Design the gear housing of a small servo, which also mounts it: four grommets with 4.5 mm necks, pushed in from the ends, lie on 49 × 10 mm, with their seat's underside at Z 16.8. It meets a 40.8 × 20.2 mm middle case at Z 14, over a 39.12 × 18.12 × 1.2 mm spigot, less its corners beyond X ±15.8, Y ±5.5, and takes four 2 mm thread-forming screws at X ±17.9, Y ±7.6 with tips at Z 19.2. On the centre line it holds a 10 × 2.5 mm bearing from Z 23 at X −11.2, loaded with 166 N, and Ø3.6 × 1.45 bushes from Z 23 at X −0.7 and 7.7, all within 0.025 mm; wheels of Ø13.8 and Ø13.5 turn below the bushes; a Ø16 wheel turns below the bearing up to Z 20.4, and its lug, on the −X side at mid-travel, 2.4 mm wide, 6.85 mm in radius and up to Z 22.7, must stop at ±95° under 1.37 N m. A 6 mm shaft leaves through the top, which also takes a 6.6 × 10.7 × 0.25 mm label at X 7.8; expect −10 to 60 °C and 10,000 a year.

At 10,000 a year a mould pays, and one shot of PA6-GF30 gives ears, roof, screw posts and stops together. Moulding shrinkage would upset the gear centres, so the mouth and the three seats are milled afterwards in one set-up.

The bearing seat is 0.05 mm tight and the bush seats 0.04 mm, which suits the nylon's give. A 1 mm spine ties their bosses together under the roof.

The ears are 2.4 mm thick, with a central rib and a 0.6 mm root fillet against bending. Slots 3 mm wide let the grommets in from the tips. Two shoulders lie flat against the lug over 1.75 × 2.0 mm; at 6 mm radius that is 65 MPa at stall, which is to be tested hot. From the ears upward the housing's outer walls have 2° of draft; the gear room's walls have 0.6°.

The model, in CadQuery:

```python
"""Top case."""

import math
import cadquery as cq

CASE_L, CASE_W, CASE_H, CASE_R = 40.8, 20.2, 26.1, 2.4
MIDDLE_TOP = 14.0
ROOF_TOP = 25.0
CASE_DRAFT, EDGE_R = 2, 0.3
CORE_DRAFT, INSIDE_R = 0.6, 0.3
FIT = 0.05  # added to the radius of the screw pilots' mouths, and twice over round the shafts' ends
SLOPE_X, SLOPE_ANGLE = 14.3, 31
SCREW_X, SCREW_Y, SCREW_CLEAR, SCREW_PILOT = 17.9, 7.6, 2.2, 1.6
SCREW_SPOTS = [(i * SCREW_X, j * SCREW_Y) for i in (-1, 1) for j in (-1, 1)]
EAR_L, EAR_R, EAR_Z, EAR_T, EAR_ROOT_R = 53.8, 2.0, 16.8, 2.4, 0.6
MOUNT_L, MOUNT_W, MOUNT_D, MOUNT_SLOT = 49, 10, 4.5, 3.0
EAR_EDGE_R, SLOT_LIP_R = 0.2, 0.25
RIB_L, RIB_W, RIB_H, RIB_ROOT_R = 49.6, 1.4, 1.1, 0.4
OUTPUT_X = -11.2
RING_D, RING_EDGE_R, NOTCHES, NOTCH_D, NOTCH_CIRCLE = 15.9, 0.1, 6, 2.6, 15.6
STEPS = [(17.7, 15.2, 13.2, 1.8, 25.4), (RING_D, 13.2, 12.2, 1.0, 25.85)]  # head diameter, width, far end, corner, top
STEP_BLEND, STEP_EDGE_R = 3.0, 0.2
PAD_TOP = STEPS[-1][-1]
BOSS_D, BOSS_TOP, SHAFT_HOLE_D = 10.9, 26.4, 6.2
GROOVES, GROOVE_PITCH, GROOVE_W, GROOVE_DEPTH, GROOVE_END, GROOVE_CIRCLE = 6, 2.0, 1.0, 0.5, 3.4, 18.6
LABEL_X, LABEL_L, LABEL_W, LABEL_R, LABEL_T, LABEL_GAP = 7.8, 6.6, 10.7, 0.6, 0.25, 0.15
PINION_2, WHEEL_3 = (0.3, 11), (0.3, 45)  # module, teeth
PINION_3, OUTPUT_WHEEL = (0.5, 11), (0.5, 31)


def centres(pinion, wheel):
    module, teeth = pinion
    return module * (teeth + wheel[1]) / 2


MIDDLE_X = OUTPUT_X + centres(PINION_3, OUTPUT_WHEEL)
FAR_X = MIDDLE_X + centres(PINION_2, WHEEL_3)
PIN_D = 2.0
PIN_TOP = 24.45
PIN_PLAY = 0.25
BUSH_D = 3.6
BUSH_L = 1.45
BUSH_PRESS = 0.04
BUSH_PROUD = 0.1
UPPER_BUSH_Z = 23.0
BUSH_SEAT_D = BUSH_D - BUSH_PRESS
LUG_W = 2.4
TRAVEL = 95
BEARING_D, BEARING_W, BEARING_RING = 10, 2.5, 0.55  # MR106, static rating 218 N
UPPER_BEARING_Z, END_PLAY, SEAT_LEAD = 23.0, 0.15, 0.3
UPPER_SEAT_D = BEARING_D - 0.05
MOUTH_L, MOUTH_W, MOUTH_TOP = 39.2, 18.2, 15.4
ROOM_L, ROOM_W, ROOM_R, CORNER_FILLET, ROOF_T, POST_R = 38.2, 17.6, 0.6, 1.1, 1.1, 1.8
GEAR_ROOM_D, GEAR_ROOM_TOP = 16.5, 20.7
PAD_ROOM_X, PAD_ROOM_W, PAD_ROOM_TOP = (-4.2, 11.2), 11.0, 24.5
BEARING_BOSS_D, BUSH_BOSS_D, SPINE_W, SHOULDER_X, SHOULDER_Y, SHOULDER_R = 12.0, 5.6, 1.0, -6.4, 4.6, 5.1
PILOT_TOPS = {-1: 23.4, 1: 20.8}  # by the end of the case


def level(z, x=0.0):
    return cq.Workplane("XY", origin=(x, 0, z))


def rounded(z, length, width, radius, x=0.0):
    """A rounded rectangle, centred across the case."""
    return level(z, x).placeSketch(cq.Sketch().rect(length, width).vertices().fillet(radius))


def housing(height):
    """The drafted housing from the ears' underside up."""
    return rounded(EAR_Z, CASE_L, CASE_W, CASE_R).extrude(height, taper=CASE_DRAFT)


def room_outline(z, length, width, gap=0.0):
    """A rectangle that keeps a gap to the top case's four screw posts."""
    a, b = length / 2, width / 2
    x, y = SCREW_X - POST_R - gap, SCREW_Y - POST_R - gap
    r, c = POST_R + gap, CORNER_FILLET - gap
    corner = [(a, y - c), (a - c, y), (x + r, y), (x, y + r), (x, b - c), (x - c, b)]
    points = (
        corner
        + [(-px, py) for px, py in reversed(corner)]
        + [(-px, -py) for px, py in corner]
        + [(px, -py) for px, py in reversed(corner)]
    )
    outline = level(z).moveTo(*points[-1])
    for line_end, arc_end in zip(points[::2], points[1::2]):
        outline = outline.lineTo(*line_end).tangentArcPoint(arc_end, relative=False)
    return outline.close()


def keyhole(head_d, width, end, corner, top):
    bottom = ROOF_TOP - 2 * EDGE_R
    return (
        level(bottom, OUTPUT_X)
        .circle(head_d / 2)
        .extrude(top - bottom)
        .moveTo((end - OUTPUT_X) / 2, 0)
        .rect(end - OUTPUT_X, width)
        .extrude(top - bottom)
        .edges("|Z").edges(">X").fillet(corner)
        .edges("|Z").edges("<X").fillet(STEP_BLEND)
    )


def beyond_slope(inset=0.0):
    """All that lies beyond the plane of the sloped end, or beyond one that far inside it."""
    tilt = math.radians(SLOPE_ANGLE)
    plane = cq.Plane(origin=(SLOPE_X, 0, ROOF_TOP), xDir=(0, 1, 0), normal=(math.sin(tilt), 0, math.cos(tilt)))
    return cq.Workplane(plane).workplane(offset=-inset).rect(2 * CASE_L, 2 * CASE_L).extrude(CASE_H)


def top_case_ears():
    """Ears with their slotted holes, top edges rounded; their rib and the fillets at its root."""
    ear_top = EAR_Z + EAR_T
    slots = (
        level(EAR_Z)
        .pushPoints([(MOUNT_L / 2, -MOUNT_W / 2), (MOUNT_L / 2, MOUNT_W / 2)])
        .circle(MOUNT_D / 2)
        .extrude(EAR_T)
        .pushPoints([(EAR_L / 2, -MOUNT_W / 2), (EAR_L / 2, MOUNT_W / 2)])
        .rect(EAR_L - MOUNT_L, MOUNT_SLOT)
        .extrude(EAR_T)
        .mirror("YZ", union=True)
    )
    rib = (
        level(ear_top)
        .slot2D(RIB_L, RIB_W)
        .extrude(RIB_H, taper=2 * CASE_DRAFT)
        .faces(">Z").edges().fillet(EDGE_R)
    )
    return (
        rounded(EAR_Z, EAR_L, CASE_W, EAR_R)
        .extrude(EAR_T, taper=CASE_DRAFT)
        .cut(slots)
        .edges()
        .filter(
            lambda e: EAR_Z + 0.1 < e.Center().z < ear_top - 0.1
            and abs(abs(abs(e.Center().y) - MOUNT_W / 2) - MOUNT_SLOT / 2) < 0.01
        )
        .fillet(SLOT_LIP_R)
        .faces(">Z").edges().fillet(EAR_EDGE_R)
        .union(rib)
        .edges(cq.selectors.BoxSelector((-RIB_L / 2, -RIB_W, ear_top - 0.01), (RIB_L / 2, RIB_W, ear_top + 0.01)))
        .fillet(RIB_ROOT_R)
        .union(housing(EAR_T))
    )


def ear_roots():
    """The fillet between housing and ears, as far as the ears' flat tops reach."""
    ear_top, lean = EAR_Z + EAR_T, EAR_T * math.tan(math.radians(CASE_DRAFT))
    return (
        housing(EAR_T + 2 * EAR_ROOT_R)
        .union(level(ear_top - EAR_T / 2).rect(EAR_L, 2 * CASE_W).extrude(EAR_T / 2))
        .edges(cq.selectors.BoxSelector((-CASE_L / 2, -CASE_W / 2, ear_top - 0.01), (CASE_L / 2, CASE_W / 2, ear_top + 0.01)))
        .fillet(EAR_ROOT_R)
        .intersect(
            level(ear_top)
            .rect(CASE_L + 4 * EAR_ROOT_R, CASE_W - 2 * (lean + EAR_EDGE_R))
            .extrude(EAR_ROOT_R + 0.1)
        )
    )


def top_case_skin():
    ear_top = EAR_Z + EAR_T
    # Gear housing with its sloped end
    skin = (
        housing(ROOF_TOP - EAR_Z)
        .cut(beyond_slope())
        .edges()
        .filter(lambda e: e.BoundingBox().zmin > ear_top and abs(e.Center().x - SLOPE_X) > 0.01)
        .fillet(EDGE_R)
    )
    skin = skin.union(top_case_ears()).union(ear_roots())
    # Skirt below the ears
    skin = skin.union(rounded(MIDDLE_TOP, CASE_L, CASE_W, CASE_R).extrude(EAR_Z - MIDDLE_TOP))
    # Two keyhole steps, the notched ring and the shaft boss
    for step in STEPS:
        skin = skin.union(keyhole(*step)).faces(">Z").edges().fillet(STEP_EDGE_R)
    notches = (
        level(PAD_TOP, OUTPUT_X)
        .polarArray(NOTCH_CIRCLE / 2, 90, 360, NOTCHES)
        .circle(NOTCH_D / 2)
        .extrude(CASE_H - PAD_TOP)
    )
    ring = (
        level(ROOF_TOP, OUTPUT_X)
        .circle(RING_D / 2)
        .extrude(CASE_H - ROOF_TOP)
        .cut(notches)
        .faces(">Z").edges().fillet(RING_EDGE_R)
    )
    boss = level(CASE_H, OUTPUT_X).circle(BOSS_D / 2).extrude(BOSS_TOP - CASE_H)
    skin = skin.union(ring).union(boss).faces(">Z").edges().fillet(STEP_EDGE_R)
    # Grooves that start on a circle round the shaft, and the label's recess
    for k in range(GROOVES):
        y = (k - (GROOVES - 1) / 2) * GROOVE_PITCH
        start = OUTPUT_X + math.sqrt((GROOVE_CIRCLE / 2) ** 2 - y ** 2) - GROOVE_W / 2
        skin = skin.cut(
            level(PAD_TOP - GROOVE_DEPTH)
            .pushPoints([((start + GROOVE_END) / 2, y)])
            .slot2D(GROOVE_END - start, GROOVE_W)
            .extrude(GROOVE_DEPTH)
        )
    label = rounded(
        PAD_TOP - LABEL_T, LABEL_L + 2 * LABEL_GAP, LABEL_W + 2 * LABEL_GAP, LABEL_R + LABEL_GAP, x=LABEL_X
    ).extrude(LABEL_T)
    return skin.cut(label)


def top_case_room():
    """The room inside the top case."""
    ceiling = ROOF_TOP - ROOF_T
    boss_z = UPPER_BUSH_Z + BUSH_PROUD
    seat_top, seat_r = UPPER_BEARING_Z + BEARING_W, UPPER_SEAT_D / 2
    bushes = [(MIDDLE_X, 0), (FAR_X, 0)]
    # Gear room between the four screw posts, which stand on the middle case
    lean = (ceiling - MIDDLE_TOP) * math.tan(math.radians(CORE_DRAFT))
    floor_wire = room_outline(MIDDLE_TOP, ROOM_L, ROOM_W).val()
    ceiling_wire = room_outline(ceiling, ROOM_L - 2 * lean, ROOM_W - 2 * lean, lean).val()
    room = (
        cq.Workplane(obj=cq.Solid.makeLoft([floor_wire, ceiling_wire], True))
        .cut(beyond_slope(ROOF_T))
        .edges()
        .filter(lambda e: e.BoundingBox().zmin > MIDDLE_TOP + 1)
        .fillet(INSIDE_R)
    )
    room = room.union(
        level(MIDDLE_TOP, OUTPUT_X).circle(GEAR_ROOM_D / 2).extrude(GEAR_ROOM_TOP - MIDDLE_TOP, taper=CORE_DRAFT)
    )
    pad_room = rounded(
        ceiling, PAD_ROOM_X[1] - PAD_ROOM_X[0], PAD_ROOM_W, ROOM_R, x=sum(PAD_ROOM_X) / 2
    ).extrude(PAD_ROOM_TOP - ceiling)
    room = room.union(pad_room).faces(">Z").edges().fillet(INSIDE_R)
    # Bosses of bearing and bushes on a spine
    boss_h = PAD_ROOM_TOP - boss_z
    bosses = (
        level(boss_z)
        .pushPoints([(OUTPUT_X, 0)])
        .circle(BEARING_BOSS_D / 2)
        .extrude(boss_h)
        .pushPoints(bushes)
        .circle(BUSH_BOSS_D / 2)
        .extrude(boss_h)
        .pushPoints([((OUTPUT_X + FAR_X) / 2, 0)])
        .rect(FAR_X - OUTPUT_X, SPINE_W)
        .extrude(boss_h)
    )
    room = room.cut(bosses)
    # Two shoulders, on which the flanks of the output's lug lie flat; the bearing passes between them
    shoulder_h = ceiling - GEAR_ROOM_TOP
    shoulders = (
        level(GEAR_ROOM_TOP, (OUTPUT_X + SHOULDER_X) / 2)
        .rect(SHOULDER_X - OUTPUT_X, CASE_W)
        .extrude(shoulder_h)
        .cut(level(GEAR_ROOM_TOP, OUTPUT_X).rect(CASE_W, 2 * SHOULDER_Y).extrude(shoulder_h))
        .cut(level(GEAR_ROOM_TOP, OUTPUT_X).circle(SHOULDER_R).extrude(shoulder_h))
    )
    for end in (-TRAVEL, TRAVEL):
        shoulders = shoulders.cut(
            level(GEAR_ROOM_TOP, OUTPUT_X - CASE_W / 2)
            .rect(CASE_W, LUG_W)
            .extrude(shoulder_h)
            .rotate((OUTPUT_X, 0, 0), (OUTPUT_X, 0, 1), end)
        )
    room = room.cut(shoulders)
    # Bearing seat with a ledge for the outer ring, and the shaft hole
    ledge_r = BEARING_D / 2 - BEARING_RING
    bearing_seat = (
        cq.Workplane("XZ", origin=(OUTPUT_X, 0, 0))
        .polyline([
            (0, boss_z),
            (SHOULDER_R, boss_z),
            (seat_r, boss_z + SEAT_LEAD),
            (seat_r, seat_top),
            (ledge_r, seat_top),
            (ledge_r, seat_top + END_PLAY),
            (SHAFT_HOLE_D / 2, seat_top + END_PLAY),
            (SHAFT_HOLE_D / 2, BOSS_TOP),
            (0, BOSS_TOP),
        ])
        .close()
        .revolve(360, (0, 0, 0), (0, 1, 0))
    )
    room = room.union(bearing_seat)
    # Seats of the bushes, and room for the shafts' ends
    room = room.union(level(boss_z).pushPoints(bushes).circle(BUSH_SEAT_D / 2).extrude(BUSH_L - BUSH_PROUD))
    room = room.union(level(boss_z).pushPoints(bushes).circle(PIN_D / 2 + 2 * FIT).extrude(PIN_TOP + PIN_PLAY - boss_z))
    # Pilots for the thread-forming screws
    for x, y in SCREW_SPOTS:
        depth = PILOT_TOPS[math.copysign(1, x)] - MIDDLE_TOP
        spot, mouth_r = cq.Vector(x, y, MIDDLE_TOP), SCREW_PILOT / 2 + FIT
        pilot = cq.Solid.makeCone(mouth_r, mouth_r - depth * math.tan(math.radians(CORE_DRAFT)), depth, spot)
        lead = cq.Solid.makeCone(SCREW_CLEAR / 2, SCREW_PILOT / 2, SEAT_LEAD, spot)
        room = room.union(cq.Workplane(obj=pilot).union(cq.Workplane(obj=lead)))
    return room


case = top_case_skin().cut(top_case_room())
# Mouth for the middle case's spigot
case = case.cut(room_outline(MIDDLE_TOP, MOUTH_L, MOUTH_W).extrude(MOUTH_TOP - MIDDLE_TOP))

result = case
```
